- Four of these hang under the corners of a washing cabinet and connect it to four upright corner supports.
- Datum: the support's two inner faces, and the cabinet's underside as z = 0.
- The cabinet is lowered onto all four supports at once, so each lug must find its way in. Keep 0.25 mm from each inner face.
- One M8 bolt comes through each face, 32.5 mm from the other face, at z = -14. Its nut is 14 mm across flats, with a 10.4 mm pilot.
- A bar that carries the washing grate, 3 mm thick and 25 mm high, ends against the lug's inside. Its middle is 47.5 mm from the support's side face.
- Load: up to 350 N down, a quarter of a 60 kg washer plus 200 N on one corner of the grate.
- Drips of cleaner from above.
- 12,000 a year.

Each corner needs two bolted faces at right angles, so the lug is a folded angle of 2.5 mm DC01, 28 mm high, welded under the cabinet's floor.

The legs are 50 mm long because of the grate's bar. Its far side lies 48.75 mm from the lug's corner, so the whole end of the bar still meets the leg. The nut's nearest corner stays about 5 mm from the bar.

With only 0.25 mm of play a face, four square-edged lugs would catch on the supports. So each leg has a tab on its lower edge, 28 mm wide and bent inward by 20 degrees. Its tip stands about 3.7 mm back from the leg's face and leads the lug in as the cabinet comes down.

The 10.5 mm holes centre the pilots of the weld nuts. They sit at half height, which leaves 8.75 mm of sheet above and below. With the nuts fixed, the bolts can be tightened from outside alone.

CAD program (build123d, mm):

```python
"""Cabinet lug. A corner angle whose two tabs lead it into its support. Origin: the middle of its outside corner; x points down."""

import math
from build123d import *

SKIN = 1.0  # cabinet, door, covers, tank
FRAME_SHEET = 1.5  # supports, cabinet front, tray, grate, tank ends
PLATE = 2.5  # lugs, sensor and pipe brackets
LUG_LEG, LUG_H = 50, 28
LUG_PLAY = 0.25  # to each face of a support, room for both coats; the supports stand free and spring 0.5 under 80 N to meet the lugs
LUG_TAB, LUG_LEAD, LUG_LEAN = (14, 42), 10, 20  # lead-in: from and to along the leg, length, degrees
LUG_IN = SKIN + FRAME_SHEET + LUG_PLAY
BOLT_IN = 35
X, Y, Z = Vector(1, 0, 0), Vector(0, 1, 0), Vector(0, 0, 1)
WELD_NUT_HOLE = {8: 10.5, 12: 14.8}


def tan(degrees):
    return math.tan(math.radians(degrees))


def setback(t, angle=90):
    """From the outside corner of a bend to the end of its flats."""
    return 2 * t * tan(angle / 2)


def oblong(x0, y0, x1, y1):
    return [(x0, y0), (x1, y0), (x1, y1), (x0, y1)]


def plate(face, outline, t, radius=0, mode=Mode.ADD):
    """A flat of thickness t on a plane, with rounded corners if a radius is given."""
    with BuildSketch(face) as flat:
        with BuildLine():
            Polyline(*outline, close=True)
        make_face()
        if radius:
            fillet(flat.vertices(), radius)
    extrude(flat.sketch, amount=t, dir=face.z_dir, mode=mode)


def fold(face, a, b, t, angle=90):
    """A bend on the edge a to b of a flat; it runs on to the left, and up for a positive angle. Gives the plane of the next flat."""
    start, end = face.from_local_coords(a), face.from_local_coords(b)
    along = (end - start).normalized()
    hinge = Axis(start + face.z_dir * (2 * t if angle > 0 else -t), along if angle > 0 else -along)
    with BuildSketch(Plane(start, along, along.cross(face.z_dir))) as edge:
        Rectangle((end - start).length, t, align=Align.MIN)
    revolve(edge.sketch, hinge, abs(angle))
    turn = Axis((0, 0, 0), hinge.direction)
    return Plane(hinge.position + (start - hinge.position).rotate(turn, abs(angle)), along, face.z_dir.rotate(turn, abs(angle)))


def flange(face, a, b, t, depth, mitres=(0, 0), angle=90):
    """A square flange, depth high outside, its ends cut back by the mitre angles. Gives its plane."""
    side, length, flat = fold(face, a, b, t, angle), math.dist(a, b), depth - 2 * t
    plate(side, [(0, 0), (length, 0), (length - flat * tan(mitres[1]), flat), (flat * tan(mitres[0]), flat)], t)
    return side


def at(point, z_dir=Z, x_dir=None):
    """A place: its origin, and where its own z and x point."""
    return Plane(point, x_dir or (Y if abs(Vector(z_dir).X) > 0.9 else X), z_dir).location


def holes(points, d, along=Z, length=12):
    """Holes through a wall, each centred on its point."""
    with Locations(*[at(p, along) for p in points]):
        Cylinder(d / 2, length, mode=Mode.SUBTRACT)


x, s, bolt = LUG_H / 2, setback(PLATE), BOLT_IN - LUG_IN
near, far = LUG_TAB
with BuildPart() as lug:
    plate(Plane.XY, oblong(-x, s, x, LUG_LEG), PLATE)
    wall = flange(Plane.XY, (x, s), (-x, s), PLATE, LUG_LEG)
    for face, a, b in ((Plane.XY, (x, far), (x, near)), (wall, (0, near - s), (0, far - s))):
        plate(fold(face, a, b, PLATE, LUG_LEAN), oblong(0, 0, far - near, LUG_LEAD), PLATE)
    holes([(0, bolt, 0)], WELD_NUT_HOLE[8])
    holes([(0, 0, bolt)], WELD_NUT_HOLE[8], Y)

result = lug.part
```
